Under a camera dolly's deck, this part lengthens the hole that takes a seat's or accessory's 28.58 mm pin, and lets the pin be clamped. Datum: the pin's axis, at the deck's underside; x fore and aft, y outward.

- A sleeve in the 22 mm deck, 35 mm outside with a 0.5 mm chamfer at its lower edge, stands 3 mm proud of the underside and must centre the part.
- Four M6 screws come down through the deck at x ±25, y -14 and 26, and reach 16 mm below it.
- The pin is clamped from the dolly's side, on a line 10 mm below the deck.
- An operator of 900 N may sit 110 mm off the axis: 100 N m. The pin's end may also rest on the part.
- A moving chain passes 22.9 mm below the deck. A screw head 25 mm fore or aft of the axis rises to 20.2 mm below it.
- Dirt must not fall through onto the chain.
- 200 a year.

Between deck and chain there are 22.9 mm, and I use 21.5 of them. Over the last 15 mm at each end the block is only 19 mm deep, which clears the screw head by 1.2 mm whichever end it lies at.

The pin's hole is 28.7 mm and blind. A floor of 1.5 mm keeps grit off the chain, and if the pin's end rests there with the full 900 N it sees about 95 MPa. A 35 mm recess, 3.2 mm deep, fits over the sleeve. Over a pin depth of 42 mm, 100 N m makes a side force of about 3.6 kN, and the sleeve, whose edge is chamfered, bears it with about 41 MPa, so the screws needn't locate anything.

The outward side is longer, 34 mm against 22, which gives the M10 clamp screw nearly 20 mm of thread. The four M6 holes are tapped through.

The part is milled from both sides, with a third setting for the clamp screw's hole, in 6061, which is strong enough at these stresses.

The part in OpenSCAD (millimetres):

```openscad
// Socket block. Hangs under the deck, over the front chain. Its clamp screw is reached through the side panel

$fn = 96;

DECK_UNDER = 378;
SOCKET_BORE = 28.7;
SOCKET_CLAMP_Z = 368;
// under each middle socket
SOCKET_BLOCK = [[-32, 32], [-22, 34]];
SOCKET_BLOCK_H = 21.5;
SOCKET_SPIGOT = 3;
SOCKET_SCREWS = [for (x = [-25, 25], y = [-14, 26]) [x, y]];
SOCKET_BLOCK_STEP = [17, 2.5];  // where its ends step up, and by how much, to pass over an idler's screw
eps = 0.01;

module oblong(xs, ys, r = 0) {
    offset(r = r) offset(delta = -r)
        translate([xs[0], ys[0]])
            square([xs[1] - xs[0], ys[1] - ys[0]]);
}

module slab(z0, z1) {
    translate([0, 0, z0])
        linear_extrude(z1 - z0)
            children();
}

// A hole down from z = 0, open at the top
module drilled(d, depth) {
    translate([0, 0, -depth])
        cylinder(d = d, h = depth + eps);
}

half = SOCKET_BLOCK_STEP[0];
rise = SOCKET_BLOCK_STEP[1];

difference() {
    union() {
        slab(rise - SOCKET_BLOCK_H, 0)
            oblong(SOCKET_BLOCK[0], SOCKET_BLOCK[1], 4);
        slab(-SOCKET_BLOCK_H, rise - SOCKET_BLOCK_H + eps)
            oblong([-half, half], SOCKET_BLOCK[1]);
    }
    drilled(35, SOCKET_SPIGOT + 0.2);
    drilled(SOCKET_BORE, SOCKET_BLOCK_H - 1.5);
    translate([0, SOCKET_BLOCK[1][1], SOCKET_CLAMP_Z - DECK_UNDER])
        rotate([-90, 0, 0])
            drilled(10, SOCKET_BLOCK[1][1]);
    for (p = SOCKET_SCREWS)
        translate(p)
            drilled(6, SOCKET_BLOCK_H - rise + eps);
}
```
